This part joins a connection box to the round pedestal of a robot arm and lets the cables through. Heights count from the bench, depths from a flat on the 230 mm pedestal, 113 mm from its axis. The flat is 42.7 mm wide, from 31 to 169 mm high, with M5 threads 12 mm to each side at 44 and 156 mm. Its cable window is 32 × 84 mm with 7 mm corners, centred at 100 mm; the rubber grommet that lines it stands out 2.2 mm past the flat. A foot 12 mm high stands out 2 mm past the flat. The box's rim is 111 mm wide, from 5 to 180.5 mm high, with corners of 7 mm radius, and ends at depth 8.3; it has M3 inserts in both sides at depth 12, at heights 40, 85 and 130 mm. Four M4 pillars start at depth 7.5, 31 mm to each side at 30 and 156 mm. A cable clamp needs M3 threads 22 mm to each side at 92 mm, and an earth lead needs a screw. Loads are plugging by hand; 200 a year.

The plate has to meet a narrow flat behind and a wide box in front, so it is one tray milled from 6061, which also gives the earth lead a metal seat. The plate is black anodised, and that layer insulates, so a serrated washer between the earth lug and the plate, and one under the head of each M5 screw, must cut through it.

Outside it is 116 × 182 mm and 19.5 mm thick. A pad 40 mm wide and 2.5 mm high touches the flat. The pad holds the rest of the plate 0.5 mm clear of the round tube and the foot, so only the flat decides how it sits.

The pocket is 14.5 mm deep with 0.3 mm of play round the box. Its floor lies 0.8 mm behind the rim, so the box never bottoms. The side walls are 2.2 mm, enough for countersunk M3 screws into the inserts.

The floor is 5 mm thick. The pillars' M4 screws are countersunk from behind, and the clamp and earth threads sit beside the window.

The part in CadQuery (millimetres):

```python
"""Box plate. The origin lies at bench height, under the middle of the plate's open front, 22 mm out from the pedestal's flat; X points away from the pedestal and Z up."""

import cadquery as cq

NEAR, FAR = -1, 1
SIDES = (NEAR, FAR)
CLEAR = {2.5: 2.9, 3: 3.4, 4: 4.5, 5: 5.5, 6: 6.6}
REAR_FLAT = 113
PAD_Z, WINDOW_Z, WINDOW_W, WINDOW_H = (32, 168), 100, 32, 84  # seat of the box plate and its cable window
CLAMP_FOOT = 22
CLAMP_Z = 92
BOX_X = 135
BOX_W = 111
BOX_Z = (5, 180.5)
BOX_EDGE = 7
BOX_PLAY = 0.3
PLATE_T, PLATE_W, PLATE_Z, PLATE_RECESS = 19.5, 116, (2, 184), 14.5
BOX_SCREW_X, BOX_SCREW_Z = -10, (40, 85, 130)
PILLARS = [(y, z) for y in (-31, 31) for z in (30, 156)]
EARTH_AT = (38, 112)


def slab(width, height, radius, z, depth, x=0):
    """A block with rounded corners, centred on height z, reaching back from x by depth."""
    return (
        cq.Workplane("YZ", origin=(x, 0, z))
        .rect(width, height)
        .extrude(-depth)
        .edges("|X")
        .fillet(radius)
    )


PLATE_HOLES = [(y, z) for y in (-12, 12) for z in (PAD_Z[0] + 12, PAD_Z[1] - 12)]
CLAMP_HOLES = [(side * CLAMP_FOOT, CLAMP_Z) for side in SIDES]

floor = -PLATE_RECESS
plate = (
    slab(PLATE_W, PLATE_Z[1] - PLATE_Z[0], 1, sum(PLATE_Z) / 2, PLATE_T)
    .union(slab(40, PAD_Z[1] - PAD_Z[0], 3, sum(PAD_Z) / 2, BOX_X - REAR_FLAT - PLATE_T, x=-PLATE_T))
    .cut(
        slab(
            BOX_W + 2 * BOX_PLAY,
            BOX_Z[1] - BOX_Z[0] + 2 * BOX_PLAY,
            BOX_EDGE,
            sum(BOX_Z) / 2,
            PLATE_RECESS,
        )
    )
    .cut(slab(WINDOW_W, WINDOW_H, 7, WINDOW_Z, BOX_X - REAR_FLAT))
)

# holes from the floor of the recess
plate = (
    plate.copyWorkplane(cq.Workplane("YZ", origin=(floor, 0, 0)))
    .pushPoints(PLATE_HOLES)
    .hole(CLEAR[5], 10)
    .pushPoints([EARTH_AT])
    .hole(4, 10)
    .pushPoints(CLAMP_HOLES)
    .hole(3, 10)
)

# pillar screws, sunk into the back; local x runs along Z and local y along Y
back = cq.Plane(origin=(-PLATE_T, 0, 0), xDir=(0, 0, 1), normal=(-1, 0, 0))
plate = (
    plate.copyWorkplane(cq.Workplane(back))
    .pushPoints([(z, y) for y, z in PILLARS])
    .cskHole(CLEAR[4], 2.24 * 4, 90, PLATE_T - PLATE_RECESS)
)

# box screws, sunk into both sides; local x runs along Z
for side in SIDES:
    flank = cq.Plane(origin=(BOX_SCREW_X, side * PLATE_W / 2, 0), xDir=(0, 0, 1), normal=(0, side, 0))
    plate = (
        plate.copyWorkplane(cq.Workplane(flank))
        .pushPoints([(z, 0) for z in BOX_SCREW_Z])
        .cskHole(CLEAR[3], 2.24 * 3, 90, (PLATE_W - BOX_W) / 2)
    )

result = plate
```
